The user turns this rim to zero a dial gauge; it carries the dial face and its clear cover round with it. Heights are from the housing's front. A fixed plate, 52.9 mm across, lies at 1.3 to 4 mm, and a wire ring behind it presses outwards for friction. A second fixed plate, 55.2 mm across, lies at 9.1 to 10.6 mm and must keep the rim from coming off. The face is 56.6 mm across and 0.8 mm thick, its back at 13.0, with a 1.8 mm round ear centred at 28.3 mm radius. The cover above it is 56.8 mm across and 3.4 mm high, with a snap bead of 57.6 mm up to 1 mm from its foot. A lever passes 30.7 mm from the centre. Oily fingers turn it; 3,000 yearly.

One ring has to run, be trapped and hold two discs, so its bore is a stair that widens to the front. I turn and knurl it from aluminium 6061, mill one notch and anodise it black.

The rear bore is 53 mm and turns on the 52.9 mm plate. It opens to 55.6 mm just behind the second plate, whose 55.2 mm edge then traps the shoulder with 0.3 mm of float. At 13.0 mm it opens to 57 mm, and the ledge carries the dial face. A 57.8 mm groove takes the cover's bead. The 2 mm notch keys the face's ear and gives a place to prise the cover out. The outside is 59 mm, then 60 mm at the front, which clears the lever and leaves 1.1 mm of wall behind the groove. The rim ends 0.3 mm above the cover and protects it.

A smooth outside would give oily fingers nothing to hold but friction, so the 59 mm part has a straight knurl of 0.8 mm pitch, 8 mm wide and 0.35 mm deep. It is rolled before the bores are finished, while the ring is still thick enough to take the pressure. Rolling raises the crests to 59.3 mm, within the 60 mm front and so clear of the lever, and leaves them 0.1 mm flats, which are kinder to the fingers than points.

The model, in CadQuery:

```python
"""Bezel. z = 0 is its rear face, 0.1 mm in front of the housing's front; z grows towards the user."""

import cadquery as cq

BEZEL, BEZEL_BORES, BEZEL_LEAD = [(59, 1), (59.3, 8), (59, 1), (60, 7.4)], [(53, 8.8), (55.6, 4.1), (57, 4.5)], (54.2, 1.5)
KNURL_TEETH, KNURL_DEPTH = 232, 0.35  # straight, of 0.8 pitch; rolling raises the bezel's second step from 59
FACE_D = 56.6
FACE_T = 0.8
EAR_D = 2
BEAD_R, BEAD_H = BEZEL_BORES[-1][0] / 2 + 0.3, 1  # the crystal snaps in, and is prised out at the notch that keys the face


def levels(steps):
    return [sum(length for _, length in steps[:k]) for k in range(len(steps) + 1)]


def contour(steps, edge=0.2):
    """The (diameter, z) corners of a stepped round piece, with both ends chamfered."""
    z = levels(steps)
    (d0, _), *middle, (d1, top) = [(d, z[k + j]) for k, (d, _) in enumerate(steps) for j in (0, 1)]
    return [(d0 - 2 * edge, 0), (d0, edge), *middle, (d1, top - edge), (d1 - 2 * edge, top)]


def turned(corners):
    """A solid of revolution about Z from its (diameter, z) corners."""
    points = [(0, corners[0][1]), *[(d / 2, z) for d, z in corners], (0, corners[-1][1])]
    return cq.Workplane("XZ").polyline(points).close().revolve(360, (0, 0, 0), (0, 1, 0))


BEZEL_Z = levels(BEZEL_BORES)
BEZEL_INSIDE = [(BEZEL_BORES[0][0], 0), (BEZEL_BORES[0][0], BEZEL_Z[1] - BEZEL_LEAD[1]), (BEZEL_LEAD[0], BEZEL_Z[1]),
                *[(BEZEL_BORES[k][0], BEZEL_Z[k + j]) for k in (1, 2) for j in (0, 1)]]
BEAD_GROOVE = (2 * BEAD_R + 0.2, BEZEL_Z[2] + FACE_T - 0.2, BEZEL_Z[2] + FACE_T + BEAD_H + 0.05)

d, low, high = BEAD_GROOVE
groove = cq.Workplane("XY", origin=(0, 0, low)).circle(d / 2).extrude(high - low)
ear = cq.Workplane("XY", origin=(0, FACE_D / 2, BEZEL_Z[2])).circle(EAR_D / 2).extrude(BEZEL_Z[-1] - BEZEL_Z[2])

# Square bars, set on edge round the crests, leave the knurl's 90 degree grooves
knurl_d, knurl_w = BEZEL[1]
knurl = cq.Workplane("XY", origin=(0, 0, BEZEL[0][1])).polarArray(knurl_d / 2, 0, 360, KNURL_TEETH).polygon(4, 2 * KNURL_DEPTH).extrude(knurl_w)

result = turned(contour(BEZEL, edge=0.4)).cut(turned(BEZEL_INSIDE)).cut(groove).cut(ear).cut(knurl)
```
